On each side of a pool robot an endless track carries drive from the rear wheel's drum to the front wheel's. The rear axis stands 82 mm above the floor; the front one is 303 mm ahead and 37 mm lower. The drums have 35 and 19 grooves, 4.4 mm deep and about 8.5 mm wide at the mouth, outside radii of 66.8 and 36.2 mm, and faces 25.5 and 23.8 mm wide; both radii include 1.3 mm meant to stretch the track. Peak torque at the rear drum is 5 N m. On a flat floor the tyres, of 82 and 45 mm radius, must carry the robot, but the track should grip where an edge comes up between them; a fixed rail 19 mm above the floor backs the lower run. It works in chlorinated water with grit. Yearly need: 20,000.

There is no tensioner, so the track itself has to be the spring. It is moulded in TPU without cords: 2π × 1.3 = 8.2 mm on a 938 mm loop is 0.9% stretch. With a 20 × 3 mm band and a stiffness near 60 MPa, that gives about 30 N in each run. The peak pull of 5/0.067 = 75 N is only 1.25 MPa in the band. It exceeds the 2 × 30 N of both runs, though, so one run goes slack at peak, and tooth jumping has to be tested.

Seventy-eight teeth close the loop at 12.03 mm pitch. They are 3 mm high and taper from 6 to 4 mm, so they enter the grooves freely and leave 1.4 mm below them.

Outside, a 4.5 mm lug stands over every second gap between teeth; the even tooth count lets that pattern close. Under the front drum the lugs end 1.3 mm above the floor, so the tyres carry the robot until an edge rises between the wheels.

The section is the same across the width, so the loop pulls straight out of its mould.

The part in CadQuery (millimetres):

```python
"""Track."""

import math
import cadquery as cq

REAR_Y, REAR_R, REAR_TURN = 165, 82, 50
FRONT_Y, FRONT_R = -138, 45
TRACK_Z, TRACK_T, TRACK_TEETH, TOOTH_H, LUG_H, LUG_L = (11, 31), 3, 78, 3, 4.5, 8
REAR_GROOVES, FRONT_GROOVES = 35, 19


def polar(r, degrees, about=(0, 0)):
    return about[0] + r * math.cos(math.radians(degrees)), about[1] + r * math.sin(math.radians(degrees))


def track_layout():
    """Tooth pitch, pitch radii of the two pulleys, and the directions in which the upper and the lower run leave them."""
    span, slope = math.hypot(REAR_Y - FRONT_Y, REAR_R - FRONT_R), math.degrees(math.atan2(REAR_R - FRONT_R, REAR_Y - FRONT_Y))
    pitch = 12
    for _ in range(30):
        rear, front = (n * pitch / 2 / math.pi for n in (REAR_GROOVES, FRONT_GROOVES))
        spread = math.asin((rear - front) / span)
        pitch = (2 * span * math.cos(spread) + math.pi * (rear + front) + 2 * spread * (rear - front)) / TRACK_TEETH
    return pitch, rear, front, slope + 90 + math.degrees(spread), slope - 90 - math.degrees(spread)


TRACK_PITCH, REAR_PITCH_R, FRONT_PITCH_R, UPPER, LOWER = track_layout()
REAR, FRONT = (REAR_Y, REAR_R), (FRONT_Y, FRONT_R)
RUN = math.dist(polar(REAR_PITCH_R, UPPER, REAR), polar(FRONT_PITCH_R, UPPER, FRONT))
FIRST_TOOTH = math.radians(REAR_TURN - LOWER) * REAR_PITCH_R


def on_track(s):
    """The place (y, z) at s along the track's pitch line, and the direction that points outward there."""
    s %= TRACK_PITCH * TRACK_TEETH
    for r, centre, a0, a1, r_next, next_centre in ((REAR_PITCH_R, REAR, LOWER, UPPER, FRONT_PITCH_R, FRONT), (FRONT_PITCH_R, FRONT, UPPER, LOWER + 360, REAR_PITCH_R, REAR)):
        wrap = math.radians(a1 - a0) * r
        if s <= wrap:
            return polar(r, a0 + math.degrees(s / r), centre), a0 + math.degrees(s / r)
        if s <= wrap + RUN + 1e-6:
            return tuple(p + (q - p) * (s - wrap) / RUN for p, q in zip(polar(r, a1, centre), polar(r_next, a1, next_centre))), a1
        s -= wrap + RUN


def make_track():
    """Drawn unstretched, 1.3 mm inside where it lies on its drums. x is the robot's y, which runs rearward from 165 mm ahead of the rear axis; y is its z, the height above the floor."""
    width = TRACK_Z[1] - TRACK_Z[0]
    t = TRACK_T / 2

    def loop(grow):
        rear, front = ([polar(r + grow, a, centre) for a in (UPPER, way, LOWER)] for r, centre, way in ((REAR_PITCH_R, REAR, 0), (FRONT_PITCH_R, FRONT, 180)))
        return (
            cq.Workplane("XY")
            .moveTo(*rear[0])
            .threePointArc(rear[1], rear[2])
            .lineTo(*front[2])
            .threePointArc(front[1], front[0])
            .close()
            .extrude(width)
        )

    def along_track(points, steps):
        block = cq.Workplane("XY").polyline(points).close().extrude(width).val()
        places = []
        for k in steps:
            (y, z), outward = on_track(FIRST_TOOTH + k * TRACK_PITCH)
            places.append(cq.Location(cq.Vector(y, z, 0), cq.Vector(0, 0, 1), outward))
        return cq.Workplane("XY").newObject([block.moved(place) for place in places])

    teeth = along_track([(0, 3.5), (-t - TOOTH_H, 2), (-t - TOOTH_H, -2), (0, -3.5)], range(TRACK_TEETH))
    lugs = along_track(
        [(0, -LUG_L / 2), (t + LUG_H, 0.5 - LUG_L / 2), (t + LUG_H, LUG_L / 2 - 0.5), (0, LUG_L / 2)],
        [k + 0.5 for k in range(0, TRACK_TEETH, 2)],
    )
    return loop(t).cut(loop(-t)).union(teeth).union(lugs)


result = make_track()
```
